A crank of 8 mm radius drives a plunger whose line runs 8 mm above the crank's axis, and this piece joins the two at up to 170 rpm. It is fixed to the crank's pin by a 4.8 mm cross axle end, 7.9 mm long, and swings on a second 4.8 mm cross axle at the plunger; it runs beside the crank's disc, with its mid-height 8 mm out from the middle of the pin's bearing in that disc; the plunger can be cut to suit any length, but the piece may never slant more than 45°. The push is 9 N, or 30 N when blocked, the spacing must follow an 8 mm grid so that it remains a usable building element, and 3,000 a year are needed for indoor models.

The slant settles the length. At the bottom of its turn the crank pin is 16 mm below the plunger's line. A 16 mm link would stand upright and jam; 24 mm gives asin(16/24) = 42°. A 32 mm link would also work but makes the mechanism 8 mm longer.

The first hole is cross-shaped, 0.04 mm tight on the axle, so crank pin and link move as one. The hole 24 mm away is round, 5.05 mm, and lets the plunger's axle turn. Two ordinary pin holes lie between, and a short leg adds one more at right angles.

The section is 7.4 x 7.8 mm. Beside the running bore and its counterbores about 16 mm² remains, so 30 N straight along it gives under 2 MPa. But the disc bears on the pin 8 mm to the side of the link's middle, which adds about 30 x 8 = 240 N mm of bending; with a section modulus of about 18 mm³ that is 13 MPa. The sum is about 15 MPa, against some 40 MPa that ABS bears, so ABS will do. Pockets between the holes keep the walls even. The link is moulded in two plates, parted at mid-height.

The model, in build123d:

```python
"""Link."""

import math
from itertools import pairwise
from build123d import *

PITCH = 8
BEAM_W, BEAM_H = 7.4, 7.8
BORE, CBORE, CBORE_H = 4.9, 6.2, 0.8
LIP_ROOM = 0.2  # behind a lip or barb that has clicked in; in a pin hole, a chamfer at both ends gives it and leads the pin in
RUNNING_BORE = 5.05  # where an axle turns or slides
POCKET_W, POCKET_GAP, POCKET_H, POCKET_DRAFT = 5.2, 0.9, 3, 1  # waisted coring between two holes
CROSS_D, CROSS_RIB = 4.76, 1.8  # cross hole, 0.04 tight on the axle, as the system's precision moulds hold it
LEAD_IN = 0.3
DRAFT = 0.6
LINK_L = 3 * PITCH


def polar(r, angle, about=(0, 0)):
    return about[0] + r * math.cos(math.radians(angle)), about[1] + r * math.sin(math.radians(angle))


def heading(a, b):
    return math.degrees(math.atan2(b[1] - a[1], b[0] - a[0]))


def polygon(points, plane=Plane.XY):
    with BuildSketch(plane) as sketch:
        with BuildLine():
            Polyline(*points, close=True)
        face = make_face(mode=Mode.PRIVATE).face()
        add(face if face.normal_at().Z > 0 else -face)
    return sketch.sketch


def cross(plane, d=CROSS_D, rib=CROSS_RIB):
    """Section of a cross axle, or of its hole."""
    with BuildSketch(plane) as sketch:
        Rectangle(d + 1, rib)
        Rectangle(rib, d + 1)
        Circle(d / 2, mode=Mode.INTERSECT)
    return sketch.sketch


def pin_bores(points, middle=0, d=BORE):
    """Feature: standard pin holes along z, counterbored and chamfered at both ends."""
    seat, lean = BEAM_H / 2 - CBORE_H, math.tan(math.radians(DRAFT))
    half = [(0, BEAM_H / 2), (CBORE / 2, BEAM_H / 2), (CBORE / 2 - CBORE_H * lean, seat), (d / 2 + LIP_ROOM, seat), (d / 2, seat - LIP_ROOM)]
    with BuildPart(mode=Mode.PRIVATE) as bore:
        revolve(polygon([*half, (d / 2 - seat * lean, 0), *((r, -z) for r, z in half[::-1])], Plane.XZ), Axis.Z)
    with Locations(*[(*at, middle) for at in points]):
        add(bore.part, mode=Mode.SUBTRACT)


def waists(points, z):
    """Feature: the waisted pockets between the holes of a beam, down from its face z."""
    with BuildSketch(Plane.XY.offset(z)) as sketch:
        for a, b in pairwise(points):
            with Locations(Location(polar(PITCH / 2, heading(a, b), a), heading(a, b))):
                Rectangle(PITCH / 3, POCKET_W)
        with Locations(*points):
            Circle((PITCH - POCKET_GAP) / 2, mode=Mode.SUBTRACT)
    extrude(sketch.sketch, amount=-POCKET_H, taper=POCKET_DRAFT, mode=Mode.SUBTRACT)


def cross_lead_in(mouth):
    """Feature: the chamfer of a cross hole that opens along the z of that plane."""
    loft([cross(mouth, CROSS_D + 2 * LEAD_IN, CROSS_RIB + 2 * LEAD_IN), cross(mouth.offset(-2 * LEAD_IN), CROSS_D - 2 * LEAD_IN, CROSS_RIB - 2 * LEAD_IN)],
         ruled=True, mode=Mode.SUBTRACT)


def cross_hole(at=(0, 0)):
    """Feature: a cross hole along z, tightest where the mould's two pins meet."""
    for way in (1, -1):
        middle = Plane(origin=at, x_dir=(1, 0, 0), z_dir=(0, 0, way))
        extrude(cross(middle), amount=BEAM_H / 2, taper=-DRAFT, mode=Mode.SUBTRACT)
        cross_lead_in(middle.offset(BEAM_H / 2))


def line_of(count, start=(0, 0), angle=0):
    return [polar(PITCH * k, angle, start) for k in range(count)]


holes = line_of(4) + [(LINK_L, PITCH)]
knees = [3]
crosses = [0]
pivots = [3]

corners = [holes[k] for k in (0, *knees, -1)]
with BuildPart() as part:
    with BuildSketch():
        for a, b in pairwise(corners):
            with Locations(Location(polar(math.dist(a, b) / 2, heading(a, b), a), heading(a, b))):
                SlotCenterToCenter(math.dist(a, b), BEAM_W)
    extrude(amount=BEAM_H / 2, taper=DRAFT)
    waists(holes, BEAM_H / 2)
    mirror(about=Plane.XY)
    pin_bores([p for k, p in enumerate(holes) if k not in (*crosses, *pivots)])
    for k in pivots:
        pin_bores([holes[k]], d=RUNNING_BORE)
    for k in crosses:
        cross_hole(holes[k])

result = part.part
```
